Design the underside cover of a leg rest that swings from level to hanging, with up to 5 degrees of overtravel. Sizes are from the knee axis at mid-width. The frame's plate has its underside 15 mm above the axis and ends at 360. Four of its tabs lean inward by 20 degrees and have M4 threads at 72 and 248 mm, 189 out and 1.5 above the axis. Frame parts reach 21 mm below the axis at 60 mm, and still about 2 mm below it near their ends at 312. A drive crank, 33 mm wide and centred 55 to the right, sticks out downward as far as 82 mm forward. When the leg rest hangs, the near end swings under the seat's side plates, whose lower edge is 17.5 mm below the axis and falls slowly behind it. Patients' calves and cleaning cloths touch the cover. Yearly need: 150.

At 150 a year a large, shallow cover suits vacuum forming, in 3 mm ABS. The walls then have to leave the tool freely. The tabs' 20 degrees gives the side walls generous draft, and the creases have 4 mm inside radius so that the sheet doesn't thin to nothing.

The floor is about 30 mm below the axis at the knee end, 6 mm clear of the frame, and rises toward the feet with the frame's lower edge, which it still clears by about 5 mm near 312. The rim stops 0.5 mm under the frame's plate.

The knee end is left open and starts 26 mm from the axis. With the leg rest hanging, that edge passes about 5 mm below the seat's side plates, and about 2 mm at the end of the overtravel. A routed notch 46 mm wide, up to 84 mm from the axis, lets the crank through. Four 5 mm holes give the M4 screws some room for forming tolerance.

CAD program (FreeCAD, mm):

```python
"""Leg shell."""

import math
import FreeCAD as App
import Part
from FreeCAD import Vector

UP = Vector(0, 0, 1)
SIDES = (-1, 1)  # right first
PAN = 3
SHELL = 3
ACTUATOR_Y = 55
SHELL_LEAN = 20
SHELL_SCREW_DOWN = 9
SHELL_CREASE = 4
LEG_TOP = 18
LEG_SHELL_TAB_Y, LEG_SHELL_SCREWS, LEG_SHELL_RIM, LEG_SHELL_REAR = 186, (72, 248), 14.5, 26
CRANK_NOTCH = (84, 46)


def block(xs, ys, zs):
    return Part.makeBox(xs[1] - xs[0], ys[1] - ys[0], zs[1] - zs[0], Vector(xs[0], ys[0], zs[0]))


def hull_planes(points):
    """A point and the outward normal of each face of the convex hull."""
    planes = []
    for a in points:
        for b in points:
            for c in points:
                normal = (b - a).cross(c - a)
                if normal.Length < 1e-6:
                    continue
                normal.normalize()
                if any((p - a).dot(normal) > 1e-6 for p in points):
                    continue
                if all((normal - known).Length > 1e-6 for _, known in planes):
                    planes.append((a, normal))
    return planes


def hull(points, grown, crease, rim):
    """A faceted body, grown by a wall; its creases take that radius, but for those toward the rim."""
    body = block((-500, 500), (-500, 500), (-500, 500))
    for point, normal in hull_planes(points):
        inset = 0 if normal.dot(rim) > 0.9999 else crease
        body = body.cut(Part.makeCylinder(2000, 2000, point - normal * inset, normal))
    rounded = body.Solids[0].makeOffsetShape(grown + crease, 1e-4, join=0)
    return Part.makeSolid(rounded.Shells[0])


def shell_wall(tab_y, top, z):
    """How far out a shell's side wall lies at that height: it rests on the pan's leaning tabs."""
    lean = math.radians(SHELL_LEAN)
    return tab_y + 2 * PAN / math.cos(lean) + (z - top + 2 * PAN) * math.tan(lean)


def shell_screws(xs, tab_y, top):
    """On the outside of each leaning tab, pointing out."""
    lean = math.radians(SHELL_LEAN)
    z = top - 2 * PAN - 2 * PAN * math.sin(lean) - SHELL_SCREW_DOWN * math.cos(lean)
    return [
        (Vector(x, side * shell_wall(tab_y, top, z), z), Vector(0, side * math.cos(lean), -math.sin(lean)))
        for x in xs
        for side in SIDES
    ]


def leg_shell_body(grown):
    def wall(x, z):
        return x, shell_wall(LEG_SHELL_TAB_Y, LEG_TOP, z), z

    points = [wall(8, 24), wall(12, -25), (12, 150, -31), wall(272, 24), wall(264, -9), (322, 140, -6), (350, 156, 24)]
    return hull([Vector(x, side * y, z) for x, y, z in points for side in SIDES], grown, SHELL_CREASE, UP)


def leg_shell_opening():
    deep, wide = CRANK_NOTCH
    opening = block((0, deep), (-ACTUATOR_Y - wide / 2, -ACTUATOR_Y + wide / 2), (-100, 0))
    corners = [e for e in opening.Edges if e.BoundBox.ZLength > 99]
    return opening.makeFillet(10, corners)


shell = leg_shell_body(SHELL).cut(leg_shell_body(0))
shell = shell.common(block((LEG_SHELL_REAR, 400), (-300, 300), (-100, LEG_SHELL_RIM)))
shell = shell.cut(leg_shell_opening())
for point, normal in shell_screws(LEG_SHELL_SCREWS, LEG_SHELL_TAB_Y, LEG_TOP):
    shell = shell.cut(Part.makeCylinder(5 / 2, SHELL + 2, point + normal * (SHELL + 1), normal * -1))

result = shell.removeSplitter()
Part.show(result)
```
